- Job: hold down one edge of a crane rail's foot, and let the fitter push the rail sideways into line.
- Datum: rail centre line and the top of the steel pad under it.
- The foot's edge is 46 mm from the centre line and 9 mm thick.
- The pad has a tapped M12 hole 62 mm from the centre line, tightened to 20 kN.
- A side load on the rail head can lift the foot's edge with 5.3 kN.
- Anchor nuts begin about 90 mm from the centre line. A pinion passes 60 mm above the pad.
- Slag, dust, indoor damp.
- 5,760 pieces a year.

One screw has to press on the rail, so the clip is a strap. Its nose lies 10 mm over the rail's foot, its heel stands on the pad, and the screw pulls between them. The nose acts 21 mm from the screw and the heel 18 mm, so the nose gets 20 x 18 / 39 = 9.2 kN, against 5.3 kN of lift.

The clip is sawn from S235 flat bar, 50 x 40 x 25 mm. A 9 mm step is milled in the same holding as the 13.5 mm hole. Above the step 16 mm remains. Beside the hole, 9.2 kN at 21 mm gives 171 MPa, below the 225 MPa at which S235 of this thickness yields.

A tapped M6 hole through the heel takes a set screw that pushes on the foot's edge. It runs 13 mm to one side, so it passes the M12 screw.

The part in CadQuery (millimetres):

```python
"""Rail clip. A strap from the rail's toe at -x to its own heel, with the screw between them: the toe takes 9 kN of 20. A set screw in the heel lines the rail up. The origin is on the M12 screw's axis at the pad's top, 62 from the rail's centre line, and x points away from the rail."""

import cadquery as cq

CLEAR = {3: 3.4, 4: 4.5, 5: 5.5, 6: 6.6, 8: 9, 10: 11, 12: 13.5, 16: 17.5}  # ISO 273 medium
RAIL_FOOT = 92
RAIL_TOE = 9
CLIP, CLIP_X, CLIP_LIP, CLIP_HEEL = (50, 40, 25), 62, 10, 12
CLIP_NOSE = RAIL_FOOT / 2 - CLIP_X - CLIP_LIP
CLIP_PUSH = (13, 5.5)

end = CLIP_NOSE + CLIP[0]
clip = (
    cq.Workplane("XZ")
    .moveTo(CLIP_NOSE, RAIL_TOE)
    .lineTo(end - CLIP_HEEL, RAIL_TOE)
    .lineTo(end - CLIP_HEEL, 0)
    .lineTo(end, 0)
    .lineTo(end, CLIP[2])
    .lineTo(CLIP_NOSE, CLIP[2])
    .close()
    .extrude(CLIP[1] / 2, both=True)
    .faces(">Z")
    .workplane(origin=(0, 0, 0))
    .hole(CLEAR[12])
)
push = cq.Workplane("YZ", origin=(end, 0, 0)).moveTo(*CLIP_PUSH).circle(6 / 2).extrude(-CLIP_HEEL)

result = clip.cut(push)
```
